A small delivery drone stands on four of these, forty a year, and each may have to take a whole hard landing: 84 N upward at its foot. Measured outward from the craft's centre line and down from the frame plate's underside, the plate offers four M2.5 screw holes on a 15.6 mm square centred 46.7 mm out, while the foot stands on a flat rail 151 mm down, against an upright face 92 mm out that has an M3 cross hole 143 mm down and a 2 mm bend radius at its root. Keep clear of a battery holder that reaches 31 mm out just under the plate, and of a camera tray that reaches 57 mm out at 60 mm down.

The foot is some 50 mm further out than the screws, so the leg is a bracket as much as a column. I sinter it in PA12, lying flat so that the layers run along the curve; forty a year do not pay for a mould.

A 27 × 25 × 3 mm flange takes the four screws. From it a 10 mm thick web sweeps outward, then down. At the flange's edge the web is 9.2 mm deep and the lever is 38 mm: 84 × 38 / 140 mm³ = 23 MPa, about half of what sintered PA12 bears. The next 16 mm stay solid. Six windows lighten the rest, where the web is deeper or the load runs mostly along the leg.

The sole is 12 mm wide, with 2 mm chamfers that clear the rail's bend. The outer face leans by 3°, so a 6.5 mm spot face gives the M3 bolt's head a square seat.

The model, in build123d:

```python
"""Leg."""

import math
from build123d import *

DECK_Z = 200  # underside of the bottom plate
M25_CLEAR, M3_CLEAR = 2.7, 3.4
POST_X = 66
POST_Y = 11
LEG_Y = POST_X * math.sin(math.radians(45))
LEG_HOLE = POST_Y * math.sin(math.radians(45))
LEG_H, LEG_T, LEG_SHOULDER_R = 151, 10, 5
LEG_FLANGE, LEG_FLANGE_T = (27, 25), 3
SOLE_X, SOLE_W, SOLE_CHAMFER = 98, 12, 2  # the sole stands in the carrier's rail
SPOT_FACE = (6.5, 1)  # under the head of the carrier's bolt
LEG_OUTER = [(106, -115), (106, -72), (102, -40), (85, 0)]  # ends of the line and of the tangent arcs that rise from the sole
LEG_INNER = [(SOLE_X - SOLE_W / 2, -130), (90.5, -80), (84, -41), (46, -LEG_FLANGE_T)]
LEG_WINDOWS = [(81, -18, 8, 5, 30), (89.5, -33, 14, 8, 23), (95, -54, 17, 7.5, 10), (98, -79, 19, 7, 3), (99, -103, 19, 6.5, 0), (98.5, -124, 13, 5, 0)]  # x, z, length, width, lean
BOX_H = 42
CARRIER_T = 2
UPSTAND_H = 10
RUBBER_H = 3
CARRIER_Z = CARRIER_T + BOX_H + RUBBER_H
EYE_Z = CARRIER_Z + UPSTAND_H  # of the M3 cross hole, on the same scale as DECK_Z
LEG_HOLES = [(LEG_Y + x, y) for x in (-LEG_HOLE, LEG_HOLE) for y in (-LEG_HOLE, LEG_HOLE)]

with BuildPart() as leg:
    with BuildSketch(Plane.XZ) as profile:
        with BuildLine():
            for side, ends in ((1, LEG_OUTER), (-1, LEG_INNER)):
                edge = Line((SOLE_X + side * SOLE_W / 2, -LEG_H), ends[0])
                for end in ends[1:]:
                    edge = TangentArc(edge @ 1, end, tangent=edge % 1)
            Line((SOLE_X - SOLE_W / 2, -LEG_H), (SOLE_X + SOLE_W / 2, -LEG_H))
            Polyline(LEG_INNER[-1], (LEG_INNER[-1][0], 0), LEG_OUTER[-1])
        make_face()
        fillet(profile.vertices().group_by(Axis.Y)[-1].sort_by(Axis.X)[-1], LEG_SHOULDER_R)
        chamfer(profile.vertices().group_by(Axis.Y)[0], SOLE_CHAMFER)
        for x, z, length, width, lean in LEG_WINDOWS:
            with Locations((x, z)):
                RectangleRounded(width, length, 0.4 * width, rotation=lean, mode=Mode.SUBTRACT)
    extrude(amount=LEG_T / 2, both=True)
    with BuildSketch():
        with Locations((LEG_Y, 0)):
            RectangleRounded(*LEG_FLANGE, 2)
    extrude(amount=-LEG_FLANGE_T)
    with Locations(*LEG_HOLES):
        Hole(M25_CLEAR / 2, LEG_FLANGE_T)
    with Locations(Plane.YZ.offset(SOLE_X + SOLE_W / 2 + SPOT_FACE[1])), Locations((0, EYE_Z - DECK_Z)):
        CounterBoreHole(M3_CLEAR / 2, SPOT_FACE[0] / 2, SPOT_FACE[1], 2 * SOLE_W)

result = leg.part
```
